Welding current reaches a submerged-arc torch through this part, which is joined to the torch's body for good and has the supply cable bolted to it.

- Current: up to 600 A, continuous.
- The body is a copper tube 19 mm in diameter, standing upright.
- The torch's insulator stands on this part's top face, round the body. Its foot is 48 mm across and widens to 51 mm higher up. It is clamped down from above.
- A 32 mm flange bears on the underside.
- The cable is 120 mm² and ends in a flat lug about 28 mm wide, for an M12 bolt. It is undone when the torch is serviced.
- The arc is 160 mm below, so the joint to the body gets hot.
- The year's need is 40.

The part is a conductor first, so it is copper flat bar, 25 × 12 mm. That section carries 600 / 300 = 2 A/mm², and beside the bolt hole, where the cable's own lug shares the current, 4.2 A/mm². The bar is sawn to 77 mm and drilled, which is all it needs.

A 19.1 mm hole slips over the body. The 0.05 mm gap all round draws in silver braze, which holds at a heat that would melt solder. The joint is 12 mm long, so it has π × 19 × 12 = 716 mm² for the current to cross. The same thickness makes a firm shoulder between the insulator and the flange.

The 13 mm bolt hole is 45 mm from the torch's axis. A 28 mm cable lug then starts at 31 mm and clears the insulator's widest part by 5.5 mm.

The model, in CadQuery:

```python
"""Torch lug."""

import cadquery as cq

PLATE = 12
BODY_D = 19
LUG_HOLE_X = 45

result = (
    cq.Workplane("XY")
    .moveTo((-16 + 61) / 2, 0)
    .rect(61 + 16, 2 * 12.5)
    .moveTo(0, 0)
    .circle(BODY_D / 2 + 0.05)
    .moveTo(LUG_HOLE_X, 0)
    .circle(13 / 2)  # for the welding cable
    .extrude(-PLATE)
)
```
